Under the camera of our studio pedestal is a shallow platform, a folded tray that is open at both ends. This part closes the left end and carries a network socket.

Measure from the middle of the tray's depth, at its underside; y runs back and z up.
- The tray is 200 mm deep and 53 mm high, folded from 2 mm sheet. Below z 25 mm its front and back lean in at 18 degrees. Covers on its front and back walls bring it to 203 mm.
- Two blocks inside have M4 threads facing out, at y ±91, z 30 mm.
- The socket has an M16 body and a 19 mm square flange outside. Its axis is at y −56, z 20 mm.

Nothing may stand above the tray's top. Users push network plugs in by hand, about 50 N, and the plate is in plain view. We need 150 a year.

The tray's end is flat and every feature goes straight through, so a flat laser-cut plate of 3 mm 5052-H32 is enough. No fold is needed.

It is 204 mm long, which hides the upright edges of tray and covers with 0.5 mm over at each side. Its top is level with the tray's. The lower edge stops 6 mm above the tray's underside, and the corners have a 4 mm radius. A slot 4 mm high thus stays open above the tray's floor, too low for a finger. Where the walls lean in, the plate's lower corners stand about 5 mm past the covers.

The socket sits in a 16.2 mm hole. Two 4.5 mm holes take the M4 screws. The socket lies 36 mm from the nearer screw, so a 50 N push on 3 mm plate bends it very little.

These three are the plate's only holes. Nothing else in the brief fastens to it, and a spare hole would stay open in plain view.

The part in CadQuery (millimetres):

```python
"""Left end plate. Here y = 0 lies 20 mm behind the middle of the tray's depth; z = 0 is the tray's underside."""

import cadquery as cq

SEAT_Z = 930
BLOCK_SIDE = 14
BLOCK_HOLE = 5
PLATFORM_Y, TRAY_L, TRAY_DEEP, TRAY_H, TRAY_T = -20, 224, 200, 53, 2
END_PLATE_T, END_PLATE_LOW = 3, 6
TRAY_BLOCK_Z = 35
PLATFORM_NETWORK = (-76, 950)
CLEARANCE = {3: 3.4, 4: 4.5, 5: 5.5, 6: 6.6, 8: 9}


def grid(w, h, at=(0, 0)):
    return [(at[0] + i * w / 2, at[1] + j * h / 2) for i in (-1, 1) for j in (-1, 1)]


SOCKET_HOLE = 16.2
TRAY_BLOCKS = grid(TRAY_L - BLOCK_SIDE, TRAY_DEEP - 2 * TRAY_T - BLOCK_SIDE, (0, PLATFORM_Y))
socket = PLATFORM_NETWORK

plate = (
    cq.Workplane("YZ")
    .moveTo(PLATFORM_Y, (END_PLATE_LOW + TRAY_H) / 2)
    .rect(TRAY_DEEP + 4, TRAY_H - END_PLATE_LOW)
    .extrude(END_PLATE_T)
    .edges("|X")
    .fillet(4)
    .pushPoints([(socket[0], socket[1] - SEAT_Z)])
    .circle(SOCKET_HOLE / 2)
    .cutBlind(END_PLATE_T)
    .pushPoints([(y, TRAY_BLOCK_Z - BLOCK_HOLE) for x, y in TRAY_BLOCKS[:2]])
    .circle(CLEARANCE[4] / 2)
    .cutBlind(END_PLATE_T)
)

result = plate
```
